Each button post of the cell shows its state on a light tower, and the tower needs a shelf on the post's front.

Take the plane under the tower's foot as zero height and the post's front face as zero depth. The tower is 70 mm across, 302 high and weighs 0.4 kg. Its axis is 50 mm in front of the post. Two M5 screws come up into its foot, 22 mm either side of the axis, and a 6 mm lead enters at the centre from below. The post is 75 mm wide and takes two M5 screws on its centre line, 30 and 65 mm below zero. The lead leaves the post through a grommet that begins 88 mm below zero and must stay uncovered. People carry work past, so allow for a 100 N knock at the tower's top. Two a cell, 120 a year.

The knock sizes this, not the weight. 100 N at the top of the tower is 332 mm above the upper post screw, so the bracket sees 33 N m there. In 5 mm S235, 62 wide less the 5.5 mm hole, that gives about 140 MPa. The shelf is weaker across the tower's three holes: 41 mm of its 64 is left there, and the 30 N m at the tower's foot gives about 177 MPa, still under the 235 MPa at which the steel yields. At 3 mm it would be near 490 MPa and the bracket would stay bent.

One fold is enough: a shelf 86 mm deep under the tower and a flange 78 mm high down the post. The flange ends 10 mm above the grommet. The shelf has two 5.5 mm holes for the tower's screws and a 12 mm hole between them for the lead.

The blank is laser-cut and folded. The shelf's front corners are rounded at 20 mm, since it stands out near head height. The piece is small enough to tumble, which takes the edges off before powder coating.

CAD program (CadQuery, mm):

```python
"""Tower bracket, drawn upside down: z = 0 is the plane under the tower's foot and z runs down the post; y runs forward from the post's front face."""

import math
import cadquery as cq

TOWER_Z = 1995
TOWER_OUT = 50
TOWER_SCREWS = (1930, 1965)
CLEAR = {3: 3.4, 4: 4.5, 5: 5.5, 6: 6.6, 8: 9, 10: 11, 12: 13.5, 16: 17.5}  # ISO 273
TOWER_STUDS = (-22, 22)

WIDTH, DEPTH, HEIGHT = 64, 86, 78
SHORT = 1  # the flange and its bend stop short of the foot's sides
FLANGE_WIDTH = WIDTH - 2 * SHORT
T = 5
BEND = 2 * T  # outer radius of the bend; the inner one is T
CORNER = 20

# The foot, flat under the tower
web = (
    cq.Workplane("XY")
    .box(WIDTH, DEPTH - BEND, T, centered=(True, False, False))
    .translate((0, BEND, 0))
    .edges("|Z and >Y")
    .fillet(CORNER)
    .faces(">Z")
    .workplane(origin=(0, TOWER_OUT, 0))
    .hole(12)
    .faces(">Z")
    .workplane(origin=(0, TOWER_OUT, 0))
    .pushPoints([(x, 0) for x in TOWER_STUDS])
    .hole(CLEAR[5])
)

# The flange, flat against the post
flange = (
    cq.Workplane("XY")
    .box(FLANGE_WIDTH, T, HEIGHT - BEND, centered=(True, False, False))
    .translate((0, 0, BEND))
    .faces("<Y")
    .workplane(origin=(0, 0, 0))
    .pushPoints([(0, TOWER_Z - z) for z in TOWER_SCREWS])
    .hole(CLEAR[5])
)

# The bend between them
outer_mid = BEND - BEND * math.sqrt(0.5)
inner_mid = BEND - T * math.sqrt(0.5)
bend = (
    cq.Workplane("YZ")
    .moveTo(BEND, 0)
    .threePointArc((outer_mid, outer_mid), (0, BEND))
    .lineTo(T, BEND)
    .threePointArc((inner_mid, inner_mid), (BEND, T))
    .close()
    .extrude(FLANGE_WIDTH / 2, both=True)
)

result = web.union(bend).union(flange)
```
